Design the closing member of a quarter-turn valve for water-glycol at 16 bar. It sits between two PTFE seats with 20 mm bores. They touch it on circles of 21.9 mm diameter, 13.0 mm either side of its centre along the pipe. The rear seat is sprung, and when the valve is shut the pressure must be able to push this part onto the front seat.

A stem drives it from above, with a tang 4.1 mm thick and 12.5 mm wide that ends 13.3 mm above the pipe's axis. Shut, the tang lies along the pipe. The stem's collar starts 17.1 mm above the axis. Torque is 2.7 N m, or 3.8 N m if forced. The chamber is 36 mm in diameter.

The valve must stay tight over the first 10° from shut. Flow: 28 l/min at no more than 2 m/s. 10,000 a year; no aluminium, zinc or copper.

The seat circles fix the sphere: √(13.0² + 10.95²) gives a radius of 17 mm. A bore of 20 mm matches the seats and keeps 28 l/min at 1.5 m/s.

The port's edges are rounded to 0.4 mm so that they don't shave the PTFE. The rounding ends 38.8° from the bore's axis and the seat touches at 40° from the pipe's, so the valve starts to open at 90 − 38.8 − 40 = 11°.

The slot for the tang runs square to the bore. Shut, it lies along the pipe, and the ball can slide on the tang toward the front seat. It is 4.2 mm wide, with its floor 13.1 mm above the centre. That clears the tang by 0.2 mm and leaves 3.1 mm of metal over the bore.

I make it of 304 bar, bored and turned a hemisphere at a time, then slotted, ground and polished, since the finish sets both the tightness and the drag.

The model, in FreeCAD:

```python
"""Valve ball. Shut, its slot lies along the pipe, so that it floats onto the front seat."""

import FreeCAD as App
import Part
from FreeCAD import Vector

BORE = 20
BALL_D = 34
BALL_EDGE_R = 0.4
SLOT_W = 4.2
SLOT_Z = 13.1

ball = Part.makeSphere(BALL_D / 2, Vector(0, 0, 0), Vector(0, -1, 0))
bore = Part.makeCylinder(BORE / 2, 2 * BALL_D, Vector(0, BALL_D, 0), Vector(0, -1, 0))
ball = ball.cut(bore)

bore_edges = [
    e
    for e in ball.Edges
    if isinstance(e.Curve, Part.Circle) and abs(e.Curve.Radius - BORE / 2) < 1e-4
]
ball = ball.makeFillet(BALL_EDGE_R, bore_edges)

slot = Part.makeBox(BALL_D, SLOT_W, BALL_D, Vector(-BALL_D / 2, -SLOT_W / 2, SLOT_Z))

result = ball.cut(slot)
Part.show(result)
```
